Closes the rear of a servo motor's housing, carries the rear bearing and supports the encoder. Datum: housing end face, z = 0, z rearward; angles from x, y up. Sizes in mm.

- Housing: bore 80 H7, 88.5 square, its corners cut away beyond 28.5 from both axes (inner radius 6.5) for the mounting bolts. M3 threads for this part at (±22.5, 38.5), (±38.5, -22.5); M4 for the cover at (±40, 24), (±24, -40). A 3 dowel at (16.5, -40.5) stands out 3.
- Bearing 6202, z = -8.5 to 2.5, free to slide against a wave spring 1.7 high. 196 N radial; its ring must not creep.
- Potting ends at z = -7, open inside 44 diameter.
- Encoder: M3 at (±23.5, 0), z = 10. A 13 shaft passes.
- Headers pass through: 14.5 × 6 at radius 26, 270°; 8 × 5 at radius 25, 135°.
- Earth screw M4: radius 30, 35°, z = 10. It earths housing and cover through bare joint faces. Cable clips M3: radius 30.5, 212° and 315°, z = 23.
- Locates a cover and its flat gasket. Their mouth is symmetric about y and upright for 3.4; its right half from the top, as (x, y, corner radius): (25, 41, 6), (25, 28, 6), (41, 12, 5), (41, -25, 6), (28, -25, 6), (12, -41, 5).
- 110 °C; 20,000 a year.

Five bosses, two windows and a locating rim on one plate would mean long milling at 20,000 a year. Pressure die casting in A380 forms them all, and only the face to the housing, fits, seats, grooves and holes are machined. The face to the cover stays as cast, and neither joint face is painted, so that the earth path holds.

The plate is 4.5 mm thick at its edge, with a 3 mm web inside stiffened by six ribs. A 79.99 mm spigot, 6 mm long, centres it in the housing and carries an O-ring groove. Spigot and bearing seat are turned in one chucking, so they share an axis.

The seat is 35.01 mm, which lets the bearing slide. An O-ring in a groove at z = -3 grips the ring against creep. The seat's floor at z = 4.2 leaves the spring its 1.7 mm.

The windows clear both headers by at least 0.7 mm. A rim about 2 mm wide and 3 mm high locates cover and gasket. The M3 heads sink into counterbores with 2.3 mm left beneath, so the shield holds without the cover.

CAD program (FreeCAD, mm):

```python
"""Rear shield, drawn from the housing's end face, z = 0.

Names ending in _Z are stations from the motor's mounting face, which lies 109 mm further forward.
"""

import math
import FreeCAD as App
import Part
from FreeCAD import Vector

STOCK = 0.5
DRAFT = 1.5  # outside
CORE_DRAFT = 3
LEAD_IN = 0.5
SPIGOT_PLAY = 0.01  # H7 on h6: the spigots are drawn at the middle of their band
FLANGE = 89.4
COVER_SCREW_OUT, COVER_SCREW_ACROSS = 40, 24  # from the axis, for all four
REAR_DOWEL = (16.5, -40.5)
DOWEL_OUT, DOWEL_ROOM = 3, 0.4  # beyond the housing, into a blind hole
DOWEL_SLIP = 3.1
M4_CLEAR = 4.5
SPIGOT_L, SPIGOT_WALL = 6, 3.5
SEAL_GROOVE_W, SEAL_GROOVE_DEPTH, SEAL_GROOVE_AT = 2, 1.2, 2
HOUSING = 88.5
HOUSING_END_Z = 109
RELIEF, RELIEF_R = 28.5, 6.5  # corner reliefs, from the axis: room for the mounting bolts
STATOR_OD = 80
SENSOR_HEADER_ANGLE = 135
REAR_BEARING, REAR_BEARING_Z = (15, 35, 11, 21.4, 28.6), 100.5  # 6202
REAR_SEAT = REAR_BEARING[1] + 0.01
CREEP_RING_Z = 106
WAVE_Z = REAR_BEARING_Z + REAR_BEARING[2]
WAVE_H = 1.7
SHIELD_T = 4.5
SHIELD_WEB = 3
REAR_HUB, REAR_HUB_Z, REAR_HUB_END_Z, REAR_HUB_HOLE = 42, 100, 116, 24
SEAT_FLOOR_Z = WAVE_Z + WAVE_H
SHIELD_RIB, SHIELD_RIB_H, SHIELD_RIB_ANGLES = 3, 5, (0, 45, 90, 180, 225, 315)
SHIELD_SCREW_OUT, SHIELD_SCREW_ACROSS = 38.5, 22.5  # its own four screws, under the cover
M3_CLEAR, SHIELD_COUNTERBORE, SHIELD_SCREW_SEAT = 3.4, 6, 2.3
RIM_W, RIM_H, RIM_PLAY = 2, 3, 0.25
WINDOW_FROM = 21.8
WINDOWS = ((270, 17, 30.5), (SENSOR_HEADER_ANGLE, 10.5, 28.7))  # for the two headers: angle, width, outer end
BOSS_D, BOSS_END_Z = 8, 119
WING_SCREW_AT, EARTH_AT, EARTH_ANGLE = 23.5, 30, 35
BOSS_THREAD, BOSS_HOLE = 7.3, 8.4
CLIP_BOSS_D, CLIP_AT, CLIP_Z = 6.5, 30.5, 132  # posts that hold the leads well clear of the cover's joint
POWER_CLIP_ANGLE = 315
DATA_CLIP_ANGLE = 212
LIP_DRAFT = 0.15
ROOM_FRONT = [(25, 41, 6), (25, 28, 6), (41, 12, 5), (41, -25, 6), (28, -25, 6), (12, -41, 5)]
ORIGIN, X_AXIS, Z_AXIS = Vector(0, 0, 0), Vector(1, 0, 0), Vector(0, 0, 1)


def slope(degrees):
    return math.tan(math.radians(degrees))


def polar(radius, degrees):
    return radius * math.cos(math.radians(degrees)), radius * math.sin(math.radians(degrees))


def outline(corners, z=0):
    """A closed wire at height z through corners (x, y) or (x, y, radius)."""
    points, ends = [Vector(c[0], c[1], z) for c in corners], []
    for k, corner in enumerate(corners):
        here, radius = points[k], corner[2] if len(corner) == 3 else 0
        if not radius:
            ends.append((here, None, here))
            continue
        back, on = (points[k - 1] - here).normalize(), (points[(k + 1) % len(points)] - here).normalize()
        half = back.getAngle(on) / 2
        reach = radius / math.tan(half)
        crown = here + (back + on).normalize() * (radius / math.sin(half) - radius)
        ends.append((here + back * reach, crown, here + on * reach))
    edges = []
    for k, (start, crown, end) in enumerate(ends):
        edges.append(Part.makeLine(ends[k - 1][2], start))
        if crown is not None:
            edges.append(Part.Arc(start, crown, end).toShape())
    return Part.Wire(edges)


def section(*corners):
    """Half a section (radius, z), to be revolved about z."""
    face = Part.Face(outline(corners))
    face.rotate(ORIGIN, X_AXIS, 90)
    return face


def revolve(face):
    return face.revolve(ORIGIN, Z_AXIS, 360)


def placed(shape, places, z=0):
    """Copies of a shape at places (x, y), raised by z."""
    return [shape.translated(Vector(x, y, z)) for x, y in places]


def both_sides(half):
    """The corners of a symmetric outline, from those of its right half."""
    return half + [(-x, y, r) for x, y, r in reversed(half)]


def drilled(d, depth):
    """Section of a blind hole from z = 0 down, with the drill's point."""
    return section((0, 0), (d / 2, 0), (d / 2, -depth), (0, -depth - d / 2 * slope(20)))


def tapped_hole(d, pitch, thread, depth):
    hole = revolve(drilled(d - pitch, depth))
    return hole.fuse(Part.makeCylinder(d / 2, thread, Vector(0, 0, -thread))).removeSplitter()


def spigot_profile(bore, root, way):
    """Corners of a spigot with its O-ring groove, from its root at z = root to its tip."""
    r, floor = (bore - SPIGOT_PLAY) / 2, bore / 2 - SEAL_GROOVE_DEPTH
    steps = [(r, 0), (r, SEAL_GROOVE_AT), (floor, SEAL_GROOVE_AT), (floor, SEAL_GROOVE_AT + SEAL_GROOVE_W), (r, SEAL_GROOVE_AT + SEAL_GROOVE_W), (r, SPIGOT_L - LEAD_IN), (r - LEAD_IN, SPIGOT_L)]
    return [(x, root + way * z) for x, z in steps]


def frame_quarter(less=0.0):
    """The body's square from top to side, with its relieved corner."""
    half, relief = HOUSING / 2 - less, RELIEF - less
    return [(relief, half, 2.5 - less), (relief, relief, RELIEF_R + less), (half, relief, 1.6 - less)]


def frame_corners(less=0.0):
    quarter = frame_quarter(less)
    return both_sides(quarter + [(x, -y, r) for x, y, r in reversed(quarter)])


def mouth_corners(less=0.0):
    """The cover's mouth; less moves its walls inward."""
    bevel = less * slope(22.5)
    moves = [(-less, -less, -less), (-less, -bevel, less), (-less, -bevel, -less), (-less, less, -less), (-bevel, less, less), (-bevel, less, -less)]
    return both_sides([(x + dx, y + dy, r + dr) for (x, y, r), (dx, dy, dr) in zip(ROOM_FRONT, moves)])


def ribbed_room(corners, angles, width, floor, height, radius):
    """A ring-shaped core of that section, less the ribs that rise by height from its floor, with all edges there rounded."""
    inner, outer = corners[0][0], corners[1][0]
    start, root, crest = inner - 2, width / 2, width / 2 - abs(height) * slope(CORE_DRAFT)
    profile = Part.makePolygon([
        Vector(start, -root, floor),
        Vector(start, root, floor),
        Vector(start, crest, floor + height),
        Vector(start, -crest, floor + height),
        Vector(start, -root, floor),
    ])
    rib = Part.Face(profile).extrude(Vector(outer - inner + 4, 0, 0))
    room = revolve(section(*corners)).cut([rib.rotated(ORIGIN, Z_AXIS, a) for a in angles])
    return room.makeFillet(radius, [e for e in room.Edges if min(abs(v.Z - floor) for v in e.Vertexes) < 0.01])


def window(angle, width, end, z):
    """A rounded opening through the web from z up, with 5 degrees of draft."""
    wires = []
    for more, level in ((0, z), (SHIELD_WEB * slope(5), z + SHIELD_WEB)):
        near, far_end, side, r = WINDOW_FROM - more, end + more, width / 2 + more, 1.5 + more
        wires.append(outline([(near, -side, r), (far_end, -side, r), (far_end, side, r), (near, side, r)], level))
    return Part.makeLoft(wires, True, True).rotated(ORIGIN, Z_AXIS, angle)


COVER_SCREWS = [(COVER_SCREW_OUT, COVER_SCREW_ACROSS), (-COVER_SCREW_OUT, COVER_SCREW_ACROSS), (-COVER_SCREW_ACROSS, -COVER_SCREW_OUT), (COVER_SCREW_ACROSS, -COVER_SCREW_OUT)]
SHIELD_SCREWS = [(SHIELD_SCREW_ACROSS, SHIELD_SCREW_OUT), (-SHIELD_SCREW_ACROSS, SHIELD_SCREW_OUT), (-SHIELD_SCREW_OUT, -SHIELD_SCREW_ACROSS), (SHIELD_SCREW_OUT, -SHIELD_SCREW_ACROSS)]
WING_BOSSES = [(-WING_SCREW_AT, 0), (WING_SCREW_AT, 0)]
EARTH_BOSS = polar(EARTH_AT, EARTH_ANGLE)
CLIP_BOSSES = [polar(CLIP_AT, angle) for angle in (POWER_CLIP_ANGLE, DATA_CLIP_ANGLE)]


def shield_casting():
    """z = 0 is the face that meets the housing."""
    hub_front, hub_end, boss_end = (z - HOUSING_END_Z for z in (REAR_HUB_Z, REAR_HUB_END_Z, BOSS_END_Z))
    web, tip, floor = SHIELD_T - SHIELD_WEB, -SPIGOT_L - STOCK, SEAT_FLOOR_Z - HOUSING_END_Z - STOCK
    spigot, inside, hub, seat = STATOR_OD / 2 + STOCK, STATOR_OD / 2 - SPIGOT_WALL, REAR_HUB / 2, REAR_SEAT / 2 - STOCK
    casting = Part.makeLoft([outline(frame_corners(), -STOCK), outline(frame_corners(LIP_DRAFT), SHIELD_T)], True, True)
    casting = casting.fuse(revolve(section((0, 0), (spigot + 2, 0), (spigot + 2, -STOCK), (spigot + 0.1, -STOCK, 0.8), (spigot - 0.2, tip), (hub + 1, tip), (hub + 1, hub_front - STOCK), (0, hub_front - STOCK)))).removeSplitter()
    room = [(hub + 0.1, web), (inside - 0.2, web), (inside + 0.5, hub_front - STOCK), (hub - 0.4, hub_front - STOCK)]
    casting = casting.cut(ribbed_room(room, SHIELD_RIB_ANGLES, SHIELD_RIB, web, -SHIELD_RIB_H, 1))
    # the rim that locates cover and gasket
    rim = Part.makeLoft([outline(mouth_corners(less), z) for less, z in ((RIM_PLAY, SHIELD_T), (RIM_PLAY + 0.25, SHIELD_T + RIM_H))], True, True)
    rim = rim.cut(Part.makeLoft([outline(mouth_corners(less), z) for less, z in ((RIM_W + 0.5, SHIELD_T), (RIM_W + 0.25, SHIELD_T + RIM_H))], True, True))
    casting = casting.fuse(rim).removeSplitter()
    casting = casting.fuse(revolve(section((0, web), (hub + 1, web), (hub + 1, SHIELD_T), (hub - 0.6, SHIELD_T, 0.8), (hub - 0.9, hub_end), (0, hub_end)))).removeSplitter()
    for places, r, top in (([*WING_BOSSES, EARTH_BOSS], BOSS_D / 2, boss_end + STOCK), (CLIP_BOSSES, CLIP_BOSS_D / 2, CLIP_Z - HOUSING_END_Z + STOCK)):
        root = r + 0.1 + (top - SHIELD_T) * slope(DRAFT)
        boss = revolve(section((0, SHIELD_T - 1), (root + 1, SHIELD_T - 1), (root + 1, SHIELD_T), (root, SHIELD_T, 0.8), (r, top), (0, top)))
        casting = casting.fuse(placed(boss, places)).removeSplitter()
    casting = casting.cut(revolve(section((0, hub_front - STOCK), (seat + 0.2, hub_front - STOCK), (seat - 0.3, floor, 0.8), (REAR_HUB_HOLE / 2, floor), (REAR_HUB_HOLE / 2 + 0.3, hub_end), (0, hub_end))))
    return casting.cut([window(angle, width, end, web) for angle, width, end in WINDOWS])


REAR_SEAT_PROFILE = [(r, z - HOUSING_END_Z) for r, z in ((REAR_SEAT / 2 + LEAD_IN, REAR_HUB_Z), (REAR_SEAT / 2, REAR_HUB_Z + LEAD_IN), (REAR_SEAT / 2, SEAT_FLOOR_Z), (REAR_HUB_HOLE / 2 - 1, SEAT_FLOOR_Z))]

far, hub_front, boss_end = FLANGE, REAR_HUB_Z - HOUSING_END_Z, BOSS_END_Z - HOUSING_END_Z
shield = shield_casting()
shield = shield.cut(revolve(section((far, 0), *spigot_profile(STATOR_OD, 0, -1), (REAR_HUB / 2 + 3, -SPIGOT_L), (REAR_HUB / 2 + 3, hub_front), (0, hub_front), (0, hub_front - 2), (far, hub_front - 2))))
shield = shield.cut(revolve(section((0, hub_front), *REAR_SEAT_PROFILE, (0, REAR_SEAT_PROFILE[-1][1]))))
shield = shield.cut(Part.makeCylinder(REAR_BEARING[1] / 2 + SEAL_GROOVE_DEPTH, SEAL_GROOVE_W, Vector(0, 0, CREEP_RING_Z - HOUSING_END_Z - SEAL_GROOVE_W / 2)))

m3_hole = tapped_hole(3, 0.5, BOSS_THREAD, BOSS_HOLE)
shield = shield.cut(placed(Part.makeCylinder(CLIP_BOSS_D, 2), CLIP_BOSSES, CLIP_Z - HOUSING_END_Z))
shield = shield.cut(placed(m3_hole, CLIP_BOSSES, CLIP_Z - HOUSING_END_Z))
shield = shield.cut(placed(Part.makeCylinder(BOSS_D, 2), [*WING_BOSSES, EARTH_BOSS], boss_end))
shield = shield.cut(placed(m3_hole, WING_BOSSES, boss_end))
shield = shield.cut(placed(Part.makeCylinder(2, boss_end), [EARTH_BOSS]))  # M4, through

shield = shield.cut(placed(Part.makeCylinder(M4_CLEAR / 2, SHIELD_T), COVER_SCREWS))
shield = shield.cut(placed(Part.makeCylinder(M3_CLEAR / 2, SHIELD_T), SHIELD_SCREWS))
shield = shield.cut(placed(Part.makeCylinder(SHIELD_COUNTERBORE / 2, SHIELD_T + RIM_H), SHIELD_SCREWS, SHIELD_SCREW_SEAT))
shield = shield.cut(placed(Part.makeCylinder(DOWEL_SLIP / 2, DOWEL_OUT + DOWEL_ROOM), [REAR_DOWEL]))

result = shield.removeSplitter()
Part.show(result)
```
